Under each thruster of a survey boat two guards keep weed and ground away from the duct. Design one guard, 600 a year. Heights are from the ground; lengths run aft from the fore slot's centre.
- It hangs from a 4 mm aluminium bracket whose underside is at 109 mm. The slots are 4.2 x 10.2 mm, long side fore and aft, at 0 and 114.
- The duct's axis is 61 mm up and 26 mm to the side of the slots. The duct runs from 129 to 189, with a radius of 45 at its front lip. A nose of radius 21 stands before it, from 91.
- The boat rests on it: 220 N on one guard, anywhere along its sole.
- Weed and line must slide off downward. The flow to the duct should be disturbed little.
- Knocks from the side, about 50 N.
- Fresh and salt water.

Seen from ahead the guard should almost vanish, so it is a flat frame of 6 mm plate set edge-on to the flow. 5052 aluminium welds well to the bracket, and bracket and guards are coated together afterwards. Two 10 mm tabs locate it in the slots.

A bar raked at about 41° runs from the fore slot down to the sole, and weed slides along it to below the duct. An upright post, 18 mm wide, stands just ahead of the duct and closes the triangle.

The sole is 80 mm long and 18 high, and passes about 4 mm below the duct. Its after end is a cantilever: 220 N at 56 mm from the post gives 38 MPa, well within the plate's strength. The toe is rounded to 40 mm so that it rides up on stones.

Knocks from the side set the plate's thickness. 50 N at the sole falls mostly on the post, the shorter leg. Alone a post of 4 mm plate would see 50 x 109 / (18 x 4² / 6) = 114 MPa at its weld, and welding softens 5052 to a yield strength of 65 to 90 MPa, so such a knock could bend it. With 6 mm it sees 50 x 109 / (18 x 6² / 6) = 50 MPa, and the guard still clears the nose by 2 mm. A hard knock will bend it even so.

The 6 mm tabs don't enter slots 4.2 mm wide. The bracket's designer is asked to widen these to 6.2 mm, on the same centres.

The model, in build123d:

```python
"""Guard. Edge-on to the flow, a raked bar and a post meet in the shoe, which leads weed under the nozzle and takes the ground. Lies flat: x runs aft, with the fore slot's centre at 461, and y up from the ground."""

from build123d import *

Z_WING = 113
BRACKET_T = 4
GUARD_T = 6  # a knock from the side could bend a post of 4 at its weld; the bracket's slots are to be 6.2 wide
GUARD_BAR = (448, 474)
GUARD_POST = (566, 584)
GUARD_TAB = 10
SHOE_Y = (572, 652)
SHOE_H = 18
Z_BRACKET = Z_WING - BRACKET_T
GUARD_TAB_Y = [sum(GUARD_BAR) / 2, sum(GUARD_POST) / 2]

(bar_fore, bar_aft), (post_fore, post_aft), (toe, heel) = GUARD_BAR, GUARD_POST, SHOE_Y
crotch = Z_BRACKET * (1 - (post_fore - bar_aft) / (toe - bar_fore))
with BuildPart() as guard:
    with BuildSketch() as frame:
        Polygon((toe, 0), (heel, 0), (heel, SHOE_H), (post_aft, SHOE_H), (post_aft, Z_BRACKET), (post_fore, Z_BRACKET), (post_fore, crotch), (bar_aft, Z_BRACKET),
                (bar_fore, Z_BRACKET), align=None)
        for corner, radius in (((post_fore, crotch), 4), ((post_aft, SHOE_H), 5), ((heel, SHOE_H), 4), ((heel, 0), 12), ((toe, 0), 40)):
            fillet(frame.vertices().sort_by_distance((*corner, 0))[0], radius)
        with Locations([(y, Z_BRACKET) for y in GUARD_TAB_Y]):
            Rectangle(GUARD_TAB, BRACKET_T - 0.5, align=(Align.CENTER, Align.MIN))
    extrude(amount=GUARD_T)

result = guard.part
```
